Here is the rear shell of a hand remote, which closes the case and carries the circuit board. Heights count from the back face, other sizes from the middle of the case.

The case is 44 x 112 mm with 7 mm corners. The front shell meets this one at height 5 mm; its 2 mm side wall has a step along the inner half, 1 mm wide and 1.1 mm deep. The board, 36 x 98 x 0.8 mm, must lie with its underside at 3 mm. Above it the front has four posts with 1.85 mm holes, at x = ±12 and y = 33 and -10. Three keys on the centreline, at y = -2, 10 and 22, press on the board with 3.5 N each.

The screws to use are 2.2 x 6.5 mm, with heads 4.2 mm wide and 1.8 mm high. The back slides in a holder, so nothing may stand proud. Volume: 20,000 a year, indoor use.

Nothing may stand proud of the back, so the four screw heads go into recesses 1.9 mm deep and 4.7 mm wide. Round each recess a pillar rises to 3 mm and carries the board. Screw, pillar, board and the front's post thus form one clamped stack.

Between those pillars the keys would bend a 0.8 mm board. Three slim posts, 1.5 mm at the tip, stand right under them and take the 3.5 N to the floor.

The shell is moulded in ABS, with a 1.3 mm floor and 2 mm side walls. That side wall is thick enough to be shared at the seam: a tongue 1 mm high and 0.92 mm thick stands on its inner half and enters the front's step with 0.08 mm of play. It lines up the two shells and hides the gap.

Walls have 1.5 degrees of draft, and the outer edge is rounded by 1.2 mm for the hand. The mould opens straight at the seam.

The model, in CadQuery:

```python
"""Remote back."""

import math
import cadquery as cq

CLEAR = {2.2: 2.5, 2.5: 2.9, 3: 3.4, 4: 4.3}  # clearance holes
TACT_H = 4.3
KEY_RISE = 1.9
KEY_GAP = 0.2
REMOTE_W, REMOTE_L, REMOTE_T, REMOTE_R, REMOTE_WALL = 44, 112, 10, 7, 1.3
REMOTE_KEY, REMOTE_KEY_Y = (12, 11.8), 10
REMOTE_BOARD_T = 0.8
REMOTE_SCREWS = [(-12, 33), (12, 33), (-12, -10), (12, -10)]
REMOTE_BOARD_Z = REMOTE_T - KEY_RISE - TACT_H - REMOTE_BOARD_T


def lean(height, draft):
    return abs(height) * math.tan(math.radians(draft))


def rounded(width, length, r):
    return cq.Sketch().rect(width, length).vertices().fillet(r).reset()


def pad(width, length, z0, z1, draft, r):
    """A block of that size at z0, which narrows by its draft on the way to z1."""
    less = lean(z1 - z0, draft)
    start = rounded(width, length, r)
    end = rounded(width - 2 * less, length - 2 * less, r - less)
    return (
        cq.Workplane("XY", origin=(0, 0, z0))
        .placeSketch(start, end.moved(cq.Location(cq.Vector(0, 0, z1 - z0))))
        .loft(ruled=True)
    )


def boss(places, d, z0, z1, draft=1.0):
    """Round bosses, or cored holes, of diameter d at z0, which narrow by their draft on the way to z1."""
    return (
        cq.Workplane("XY", origin=(0, 0, z0))
        .pushPoints(places)
        .circle(d / 2)
        .extrude(z1 - z0, taper=draft)
    )


def pillar(places, d, floor, tip):
    """Bosses that measure d at their tip."""
    return boss(places, d + 2 * lean(tip - floor, 1), floor, tip)


def key_rows(size, middle=0):
    """Open, stop and close."""
    return [middle + k * (size[1] + KEY_GAP) for k in (1, 0, -1)]


SEAM_Z, REMOTE_SIDE, LAP, LAP_GAP = REMOTE_T / 2, 2, 1, 0.08  # the halves overlap by half their side wall


def lap_block(inset):
    return (
        cq.Workplane("XY", origin=(0, 0, SEAM_Z))
        .placeSketch(rounded(REMOTE_W - 2 * inset, REMOTE_L - 2 * inset, REMOTE_R - inset))
        .extrude(LAP)
    )


REMOTE_SCREW_Z = 1.9

shell = (
    pad(REMOTE_W, REMOTE_L, SEAM_Z, 0, 1.5, REMOTE_R)
    .faces("<Z").edges().fillet(1.2)
    .cut(pad(REMOTE_W - 2 * REMOTE_SIDE, REMOTE_L - 2 * REMOTE_SIDE, SEAM_Z, REMOTE_WALL, 1.5, REMOTE_R - REMOTE_SIDE))
)
lap = lap_block(REMOTE_SIDE / 2 + LAP_GAP).cut(lap_block(REMOTE_SIDE))

back = (
    shell.union(lap)
    .union(pillar(REMOTE_SCREWS, 6.8, REMOTE_WALL, REMOTE_BOARD_Z))
    .cut(boss(REMOTE_SCREWS, 4.7, 0, REMOTE_SCREW_Z))
    .cut(boss(REMOTE_SCREWS, CLEAR[2.2], 0, REMOTE_BOARD_Z, 0))
    .union(pillar([(0, y) for y in key_rows(REMOTE_KEY, REMOTE_KEY_Y)], 1.5, REMOTE_WALL, REMOTE_BOARD_Z))  # under the keys
)

result = back
```
